Drivers pull this cap off a charger's socket with one finger, and it has to close again by itself and keep rain and dirt out. It stays attached, swings at least 100° and also hides the screw that locks the cover.

Datum: foot centre of the charger at the wall, y up, z out, in mm. The socket's mouth is centred at y 27, z 88 and faces 45° down, flat side up. Its well has a radius of 25.9 and a flat at 18.9, up to 0.3 larger at the rim; the wall round it is about 2 thick there. The cover's curved underside, 2.5 thick, has two 4 mm holes at x ±12, y 5.6, z 53. The screw is at x 0, z 40.5; its head is 5.7 across and reaches down to y 2.25. A cable up to 22 thick can also come in from below, at x 0, z 19.5.

Sun, rain, −30 to 40 °C. 100,000 a year.

Hinge, spring, seal and screw cover can all be one piece of rubber. EPDM stands sun and frost, and compression moulding copes with the small undercuts.

A lip 4 mm deep is drawn 0.4 mm smaller all round than the well. At the rim that gives 0.7 mm of play, of which the lid's swing takes up to 0.3, so the lip drops in freely and the lid closes on the rim. A lip squeezed 0.4 mm into the well would seal tighter, but the lid would stay ajar by up to the lip's 4 mm until someone pressed it. On the flat side a finger lip 38 mm wide has a 2.3 mm gap under it. The gap starts 1.5 mm outside the well, so the lid's face covers the rim there too; nearer in, it would lay the rim open for 28 mm. As the well rises behind the rim, rain runs out and not in.

The tail runs down under the cover. Over a 3 mm length it is cut down to a flat strip 20 mm wide and 2 mm thick, so it bends there and swings the lid home. Two studs with 5.6 mm heads are pushed through the 4 mm holes; the rubber gives on the way in and out. A pocket 7 mm across clears the screw's head and leaves 2 mm of rubber over it. The tail reaches back to z 7 and lies across the lower cable entry; where that is used, the installer cuts the tail off at z 35, which leaves the screw covered.

The cap is drawn closed, as it sits, but moulded with the lid turned 45° past that, square to the tail. Moulded in its closed shape, its hinge would lose all pull just where the lid has to come home. In rubber of 4 MPa, the hinge presses on the closed lid with 4 × 20 × 2³ / 12 / 3 × 0.79 = 14 N·mm, against about 4 N·mm from a lid of 14 g at 31 mm. If the rubber loses half its pull over the years, 7 N·mm still close it.

The hinge is flat because one that followed the cover's curve would stand 7 mm higher at its sides than in the middle and could not fold freely. The slot round it leans 45° on the lid's side, which leaves it 2 mm wide in the mould; with straight sides, the lid and the tail would run into each other there.

CAD program (build123d, mm):

```python
"""Socket cap. Drawn closed on the socket's mouth: domed lid, lip, and a tail that is hinge and screw flap.

It is moulded with the lid turned 45 degrees past closed.
"""

from functools import cache
from math import cos, radians, sqrt, tan
from build123d import *

HEIGHT = 256
DEPTH = 106
WALL = 2.5
DEEP_DRAFT = 1.5
CREASE_TOP, CREASE_FOOT = Vector(62.5, HEIGHT, DEPTH), Vector(17.5, 49, DEPTH)
FACET_SLOPE = 35
FACET = Plane(CREASE_TOP, z_dir=Vector(1, 0, -tan(radians(FACET_SLOPE))).cross(CREASE_TOP - CREASE_FOOT))
VEE_APEX = -6
VEE_ANGLE = 32.5
KEEL_R = 46
CHEEK_R = 39
BROW_R = 11
LOCK_SCREW_Y, LOCK_SCREW_Z, STUD_X, STUD_Z, STUD_D = 3.9, 40.5, 12, 53, 4
CAP_R, CAP_FLAT, CAP_TAPER, TAIL_R, TAIL_Z, HINGE_Z = 30, 21.5, 15, 41, 7, 60
CAP_FACE = [(40, 106), (21, 93), (-0.3, 54)]  # arc in (y, z)
HINGE_W, HINGE_T, HINGE_L, HINGE_Y = 20, 2, 3, 1.5
LIP_PLAY, SEAT_W, GRIP_REACH, GRIP_GAP = 0.4, 1.5, 2.2, 2.3
TAIL = [(20, -1, 0), (24.6, 11.5, 0)]
SOCKET = Pos(0, 27, 88) * Rot(45, 0, 0)
WELL_R = 25.9
WELL_FLAT = 18.9
UP = (Align.CENTER, Align.CENTER, Align.MIN)
CUT = Mode.SUBTRACT


def front(z):
    return Plane.XY.offset(z)


def rear(z):
    """A sketch plane that looks the other way, here into the socket."""
    return Plane((0, 0, z), x_dir=(-1, 0, 0), z_dir=(0, 0, -1))


def both(half):
    return half + [(-x, y, r) for x, y, r in reversed(half) if x]


def rounded(corners, inset=0):
    with BuildSketch() as outline:
        Polygon(*[c[:2] for c in corners], align=None)
        for x, y, r in corners:
            if r:
                fillet(outline.vertices().sort_by_distance((x, y))[0], r)
        if inset:
            offset(amount=-inset, kind=Kind.INTERSECTION)
    return outline.sketch


def vee(x):
    return VEE_APEX + abs(x) * tan(radians(VEE_ANGLE))


def dee(more):
    """The outline of the Type 2 well, larger all round by so much."""
    with BuildSketch() as outline:
        Circle(WELL_R + more)
        split(bisect_by=Plane.XZ.offset(-WELL_FLAT - more))
    return outline.sketch


@cache
def shield(inset):
    """All that lies so far under the cover's face: front, facets, cheeks, keel and nose."""
    nose = (SOCKET * Pos(0, 0, -inset)).position
    rise = nose.Z - nose.Y
    with BuildPart() as body:
        with BuildSketch():
            add(rounded([(0, VEE_APEX, KEEL_R), (120, vee(120), 0), (120, 285, 0), (-40, 285, 0), (-40, vee(40), 0)], inset))
        extrude(amount=200, taper=DEEP_DRAFT)
        split(bisect_by=FACET.offset(-inset), keep=Keep.BOTTOM)
        fillet(body.faces().filter_by(FACET)[0].edges().sort_by(Axis.Y)[:3], CHEEK_R - inset)
        with BuildSketch(Plane.YZ):
            add(rounded([(-rise, 0, 0), (290, 0, 0), (290, DEPTH - inset, 0), (DEPTH - inset - rise, DEPTH - inset, BROW_R - inset)]))
        extrude(amount=125, mode=Mode.INTERSECT)
        mirror(about=Plane.YZ)
    return body.part


@cache
def under_cap_face(inset):
    with BuildPart() as body:
        with BuildSketch(Plane.YZ):
            face = Edge.make_three_point_arc(*CAP_FACE)
            with Locations(face.arc_center):
                Circle(face.radius - inset)
            with Locations((inset - 5, 0)):
                Rectangle(60, CAP_FACE[-1][1], align=Align.MIN)
        extrude(amount=40, both=True)
    return SOCKET.inverse() * body.part


@cache
def cap_hollow():
    with BuildPart() as hollow:
        with BuildSketch(front(-5)):
            add(dee(-1.6))
        extrude(amount=15, taper=2)
        add(under_cap_face(3), mode=Mode.INTERSECT)
    return hollow.part


keel_y = VEE_APEX + KEEL_R / cos(radians(VEE_ANGLE))
stud_y = keel_y - sqrt((KEEL_R - STUD_Z * tan(radians(DEEP_DRAFT))) ** 2 - STUD_X ** 2)
with BuildPart() as tail:
    with BuildSketch(front(TAIL_Z)):
        add(rounded(both(TAIL)))
        with Locations((0, TAIL_R)):
            Circle(TAIL_R, mode=Mode.INTERSECT)
    extrude(amount=DEPTH)
    add(shield(0), mode=CUT)
    hinge_top = HINGE_Y + HINGE_T
    with BuildSketch(Plane.YZ):  # slot between tail and lid, which leans to stay open in the mould
        Polygon((-1, HINGE_Z - HINGE_L), (15, HINGE_Z - HINGE_L), (15, HINGE_Z + 15 - hinge_top), (hinge_top, HINGE_Z), (-1, HINGE_Z), align=None)
    extrude(amount=30, both=True, mode=CUT)
    with Locations((0, HINGE_Y + HINGE_T / 2, HINGE_Z - HINGE_L / 2)):  # flat hinge
        Box(HINGE_W, HINGE_T, HINGE_L)
    with Locations(Pos(0, LOCK_SCREW_Y, LOCK_SCREW_Z) * Rot(90, 0, 0)):
        Cylinder(3.5, 3.8, mode=CUT)
    with Locations(*[Pos(x, stud_y, STUD_Z) * Rot(-90, 0, 0) for x in (-STUD_X, STUD_X)]):
        with Locations((0, 0, -1)):
            Cylinder(STUD_D / 2, 5, align=UP)
        with Locations((0, 0, WALL + 0.7)):
            Cone(STUD_D / 2 + 0.8, STUD_D / 2 - 0.6, 2, align=UP)
with BuildPart() as cap:
    with BuildSketch():
        Circle(CAP_R)
        split(bisect_by=Plane.XZ.offset(-CAP_FLAT))
    extrude(amount=12, taper=CAP_TAPER)
    add(SOCKET.inverse() * tail.part)
    add(under_cap_face(0), mode=Mode.INTERSECT)
    with BuildSketch(Plane.XZ.offset(-CAP_FLAT - GRIP_REACH)):  # finger lip
        with BuildLine():
            Polyline((-19, 1.5), (-19, 0), (19, 0), (19, 1.5))
            ThreePointArc((19, 1.5), (0, 3.8), (-19, 1.5))
        make_face()
    extrude(amount=GRIP_REACH + 1.5)
    with BuildSketch(Plane.XZ.offset(-WELL_FLAT - SEAT_W)):  # room for a fingertip under it, clear of the rim
        Ellipse(14, GRIP_GAP)
    extrude(amount=-5, mode=CUT)
    with BuildSketch(rear(0)):  # lip, which drops freely into the Type 2 well
        add(dee(-LIP_PLAY))
    extrude(amount=4, taper=3)
    add(cap_hollow(), mode=CUT)

result = cap.part
```
